The operator's controls on a tracked robot sit together at the rear, on a part that can be wired on the bench and then fitted. Dimensions are from the centre of the hull opening it covers, seen from behind the robot, with positive to the right.

- Opening: 230 × 62 mm in a flat steel panel. Six M4 threads surround it, at -125, 0 and 125 mm across, 38 mm above and below.
- Emergency stop at 45 mm, payload socket at 95 mm, charging socket at -85 mm: each has a standard 22 mm mounting.
- Battery isolator at -20 mm: 36 mm round front, 66 × 56 mm body behind, two M4 threads 26 mm left and right of its axis.
- Free height: 47 mm above centre, 58 mm below.
- The stop is struck by hand. Rain and mud.
- 120 a year.

The panel has to close the opening, hold four devices and stay stiff when someone hits the stop. A flat plate of 3 mm S235 does this without folds, and the laser cuts every hole in one setting, so the devices line up with their leads.

I make it 270 × 90 mm. It laps the opening by 20 mm at the ends and 14 mm above and below, and the six screws run down the middle of the long laps, 7 mm from either edge. At 45 mm from centre it stays inside the free height.

The 22 mm devices get 22.4 mm holes. The isolator's front passes a 38 mm hole, and 4.75 mm of metal remains between that and its screw holes. Its 56 mm body goes through the 62 mm opening with 3 mm free on each side, so the wired panel goes in from outside. Powder coat protects it.

Dry laps would let rain into the hull, and so would the isolator's front, which leaves a gap of 1 mm all round in its hole. I close both with unbroken beads of polyurethane sealant, not silicone, whose vapour can leave an insulating layer on the switch contacts. One is laid on the bench between isolator and panel, outside the isolator's two screws, where its body still laps the panel by 4.75 mm. The other is laid on the laps as the panel is fitted, all round the opening and along the line of the six screws, so that it closes their holes too. Whoever takes the panel off has to cut this bead and lay a new one.

The model, in FreeCAD:

```python
"""Switch panel. Its laps on the hull and the isolator behind it are bedded in sealant."""

import math

import FreeCAD as App
import Part
from FreeCAD import Vector

HULL_T = 3
SWITCH_W = 270
SWITCH_H = 90
SWITCH_SCREWS = [(i * 125, j * 38) for i in (-1, 0, 1) for j in (-1, 1)]
PAYLOAD_X, STOP_X, ISOLATOR_X, CHARGE_X, ISOLATOR_FIX = 95, 45, -20, -85, 52


def ring(pcd, count, start=0):
    return [(pcd / 2 * math.cos(math.radians(start + 360 * k / count)), pcd / 2 * math.sin(math.radians(start + 360 * k / count))) for k in range(count)]


panel = Part.makeBox(SWITCH_W, SWITCH_H, HULL_T, Vector(-SWITCH_W / 2, -SWITCH_H / 2, 0))
corners = [e for e in panel.Edges if abs(e.CenterOfMass.z - HULL_T / 2) < 1e-6]
panel = panel.makeFillet(6, corners)

holes = []
for x, y in SWITCH_SCREWS + [(ISOLATOR_X + x, y) for x, y in ring(ISOLATOR_FIX, 2)]:
    holes.append(Part.makeCylinder(4.5 / 2, HULL_T + 2, Vector(x, y, -1)))
for x in (STOP_X, CHARGE_X, PAYLOAD_X):
    holes.append(Part.makeCylinder(22.4 / 2, HULL_T + 2, Vector(x, 0, -1)))  # 22 mm panel hole, IEC 60947-5-1
holes.append(Part.makeCylinder(38 / 2, HULL_T + 2, Vector(ISOLATOR_X, 0, -1)))

result = panel.cut(holes)
Part.show(result)
```
